- Function: stops a conveyor shaft from sliding endways through its bearing.
- Datum: the collar's face toward the bearing.
- The titanium shafts measure 9.95 or 10.0 mm. Each has a flat 0.5 mm deep and 8 mm long, with its middle 5 mm from the datum. The shortest shaft end stops 11 mm from the datum.
- The bearing's face is 25 mm across on the rollers, and 18 mm on the line shaft.
- On some shafts a gear of 31 mm diameter turns on a parallel axis 31.5 mm away.
- Thrust: up to about 25 N when a board jams.
- It must come off for service. Spray and fumes of ferric chloride at 40 °C.
- Ten per machine, so 600 a year.

Holding 25 N on a shaft that already has a flat calls for a ring with one set screw. PVC stands the etchant and turns cleanly from rod; 600 simple rings a year do not need a mould.

The bore is reamed to 10 mm. The ring is 10 mm long, which stays on the shortest shaft end with 1 mm to spare. An M4 hole halfway along meets the middle of the flat.

The outside is 25 mm, the size of the roller bearing's face. From the flat, 4.5 mm off the axis, to the rim is then 8 mm, so a standard M4 × 8 screw ends flush and nothing sticks out to catch. It also leaves 3.5 mm to the gear on the next axis. The wall of 7.5 mm gives the thread ten turns, which a plastic needs. All round edges are broken by 0.5 mm. The screw must be of titanium, like the shafts: ferric chloride eats steel, even stainless, and the collar would lose its hold.

The model, in CadQuery:

```python
"""Collar."""

import cadquery as cq

EDGE = 0.5
SHAFT_D = 10
BEARING_D = 25
COLLAR_L = 10
GRUB_AT = 5

collar = (
    cq.Workplane("XY")
    .circle(BEARING_D / 2)
    .circle(SHAFT_D / 2)
    .extrude(COLLAR_L)
    .edges("%CIRCLE")
    .chamfer(EDGE)
)

# M4 set screw
grub_hole = (
    cq.Workplane("YZ", origin=(0, 0, GRUB_AT))
    .circle(4 / 2)
    .extrude(BEARING_D)
)

result = collar.cut(grub_hole)
```
